- Carries the magnets of a small brushless motor and closes their field on the inside.
- Datum: the shaft collar that its rear face rests against. Distances run forward.
- Shaft seat: 9.98 mm, from 0 to 14.5. A 2 mm wide key lies from 4.5 to 8.5 and stands 0.8 mm proud.
- Eight magnets, 11 mm wide and 17 mm long, start at 0. Each has a flat base, is 2.9 mm thick in the middle, and its outer curve lies on a 32.9 mm circle.
- A sleeve, 34 mm in outside diameter and 0.5 mm thick, is bonded over the magnets from 0 to 17.
- A fixed bearing hub, 20 mm in diameter, reaches back to 13.5. The wall that it stands on is at 18.5.
- Torque 0.35 N m, 1500 rpm.
- Vacuum, -40 to 80 °C.
- 20 needed each year.

The yoke has to conduct the field, so it is magnetic stainless 430, which also needs no plating in vacuum.

Eight flats, 27 mm across, give each magnet a plain bonding face and a thin gap for the adhesive. A rim 0.8 mm thick at the front sets all eight to the same axial position. The total length is then 17.8 mm, 0.7 mm short of the fixed wall.

The bearing hub reaches into the magnet length, so the front is recessed 21.5 mm in diameter and 5.3 mm deep. That clears the hub by 0.75 mm radially and 1 mm axially, and leaves 12.5 mm of bore on the shaft. The wall over the recess is thinnest under the middle of a flat, at 2.75 mm. The tightest place for the field is under the corners, where it crosses from magnet to magnet, and there the wall is 3.9 mm.

It is turned and reamed, the flats are milled while it is still on the bar, and the keyway is broached through. The key takes 350 / 5 = 70 N.

The part in CadQuery (millimetres):

```python
"""Rotor yoke. Here z runs rearward from the front face; the shaft collar, the brief's datum, is at z = 17.8."""

from math import cos, pi, sin
import cadquery as cq

EDGE = 0.3  # broken edge and lead-in
KEY_W = 2
KEY_TOP = 1
POLES = 8
BOND = 0.1
YOKE_FLATS = 27
YOKE_SEAT_D = 10
YOKE_RIM = 0.8
YOKE_RECESS = (21.5, 5.3)
MAGNET_L = 17
SLEEVE_D = 34
SLEEVE_WALL = 0.5
MAGNET_D = SLEEVE_D - 2 * SLEEVE_WALL - BOND
YOKE_L = YOKE_RIM + MAGNET_L


def keyway(d, length):
    return (
        cq.Workplane("XY")
        .box(2 * KEY_TOP, KEY_W, length, centered=(False, True, False))
        .translate((d / 2 - KEY_TOP, 0, 0))
    )


def yoke_flats():
    """One flat for each magnet; the first lies over the key."""
    corner_r = YOKE_FLATS / 2 / cos(pi / POLES)
    angles = [(2 * i + 1) * pi / POLES for i in range(POLES)]
    return (
        cq.Workplane("XY", origin=(0, 0, YOKE_RIM))
        .polyline([(corner_r * cos(a), corner_r * sin(a)) for a in angles])
        .close()
        .extrude(MAGNET_L)
    )


result = (
    cq.Workplane("XY")
    .circle(MAGNET_D / 2)
    .extrude(YOKE_RIM)
    .union(yoke_flats())
    .faces("<Z")
    .workplane(origin=(0, 0, 0))
    .cboreHole(YOKE_SEAT_D, *YOKE_RECESS)
    .faces("<Z")
    .edges(cq.selectors.RadiusNthSelector(0))
    .chamfer(EDGE)
    .faces(">Z")
    .edges("%CIRCLE")
    .chamfer(EDGE)
    .cut(keyway(YOKE_SEAT_D, YOKE_L))
)
```
